Each arm of a folding drone turns on a vertical hinge. This part is the hinge's upper bearing; it keeps the arm in and makes it click into place, open and folded. Datum: hinge axis, with z = 0 on the pedestal's face; x runs toward the pedestal; mm.

- Arm journal: 5.2 diameter, up to z 1.75.
- Arm root: flat top at z -0.05, 9.2 wide. Two vee grooves cross the axis, 0.5 deep with 50° flanks. In each end position one of them lies along y.
- Pedestal: starts at x 7.4; pilots for 1.7 x 6 screws at (9.2, ±2.1); peg of 1.4 at (10.3, 0).
- Fence: face 4.325 from the x axis, from x 2.9 to 9.2, on one side for half of the arms and on the other for the rest.
- Hard landing: 82 N sideways from the journal, of which 71 N goes toward the fence and 41 N along x, away from the pedestal.
- Holding torque: about 0.06 N m.
- 400,000 a year; one shape for all arms.

One piece can be bearing and click spring if its material slides well and springs back, so it is moulded in acetal. It is symmetrical about x, and therefore fits with the fence on either side.

The plate is 1.4 mm thick and 8.6 mm wide, with a 5.35 mm bore for the journal. Its edge stands 0.025 mm from the fence. The 71 N acts 2.9 mm beyond the fence's end, which therefore takes 71 x 10.3 / (10.3 - 2.9) = 99 N, while the peg holds the plate's tail with 28 N. The pull along x goes to the peg too, which makes 50 N in all, through a close hole and, once that gives a little, to the screws in their 1.8 mm holes.

Two ridges beside the bore have the grooves' 50° flanks. They are 0.2 mm too high to seat freely, so the plate stays bent and the arm does not rattle.

When the ridges ride out, the plate lifts about 0.53 mm over 7.4 mm. The stress is roughly 3 x 2,800 x 1.4 x 0.53 / (2 x 7.4²) = 57 MPa, close to what acetal bears. The life of the click must be tested.

The part in build123d (millimetres):

```python
"""Hinge retainer."""

import math
from functools import cache
from build123d import *

WALL = 1.0
GAP = 0.1
JOURNAL_D = 5.2
ARM_PLAY = 0.15
RETAINER_D, RETAINER_THICK, RETAINER_REACH, RETAINER_SCREWS = 8.6, 1.4, 9.2, 2.1
RETAINER_PEG = 1.4
RETAINER_PEG_X = 10.3
RETAINER_HOLE = 1.8
DETENT_DEEP, DETENT_FLANK, DETENT_TIP, DETENT_PRELOAD, DETENT_FROM = 0.5, 50, 0.3, 0.2, 2.8  # to the vee's point; it lets go at about 0.06 N m
PILOT_PLAY = 0.1


def outline(corners):
    """A polygon; a third number rounds that corner."""
    points = [corner[:2] for corner in corners]
    clockwise = sum(a[0] * b[1] - b[0] * a[1] for a, b in zip(points, points[1:] + points[:1])) < 0
    with BuildSketch() as sketch:
        Polygon(*(points[::-1] if clockwise else points), align=None)
        for x, y, *radius in corners:
            if radius and radius[0]:
                fillet(sketch.vertices().sort_by_distance((x, y, 0))[0], radius[0])
    return sketch.face()


def disc(d, x=0, y=0):
    with BuildSketch() as sketch:
        with Locations((x, y)):
            Circle(d / 2)
    return sketch.face()


def pad(sketch, start, end, draft=0, along="Z", mode=Mode.ADD):
    """Extrudes a sketch between two places on an axis; with draft it narrows toward the end."""
    plane, sign = {"X": (Plane.YZ, 1), "Y": (Plane.XZ, -1), "Z": (Plane.XY, 1)}[along]
    solid = extrude(sketch, abs(end - start), taper=draft, mode=Mode.PRIVATE)
    if (end - start) * sign < 0:
        solid = solid.mirror(Plane.XY)
    add(plane.offset(start * sign) * solid, mode=mode)


def cut(sketch, start, end, draft=0, along="Z"):
    pad(sketch, start, end, draft, along, Mode.SUBTRACT)


def slope(degrees):
    return math.tan(math.radians(degrees))


@cache
def make_hinge_retainer():
    """Upper bearing and detent spring of an arm"""
    r, ridge = RETAINER_D / 2, DETENT_DEEP + GAP / 2 + DETENT_PRELOAD
    with BuildPart() as retainer:
        end = RETAINER_REACH + r - RETAINER_SCREWS
        pad(outline([(0, -r), (end, -r, 2.1), (end, r, 2.1), (0, r)]), 0, RETAINER_THICK)
        pad(disc(RETAINER_D), 0, RETAINER_THICK)
        pad(disc(RETAINER_PEG + 2 * WALL, RETAINER_PEG_X), 0, RETAINER_THICK)
        cut(disc(RETAINER_PEG + PILOT_PLAY / 2, RETAINER_PEG_X), 0, RETAINER_THICK)
        half = ridge / slope(DETENT_FLANK)
        for k in (1, -1):
            pad(outline([(-half, 0), (0, -ridge, DETENT_TIP), (half, 0)]), k * DETENT_FROM, k * (r - GAP), along="Y")
            cut(disc(RETAINER_HOLE, RETAINER_REACH, k * RETAINER_SCREWS), 0, RETAINER_THICK)
        cut(disc(JOURNAL_D + ARM_PLAY), 0, RETAINER_THICK)
    return retainer.part


result = make_hinge_retainer()
```
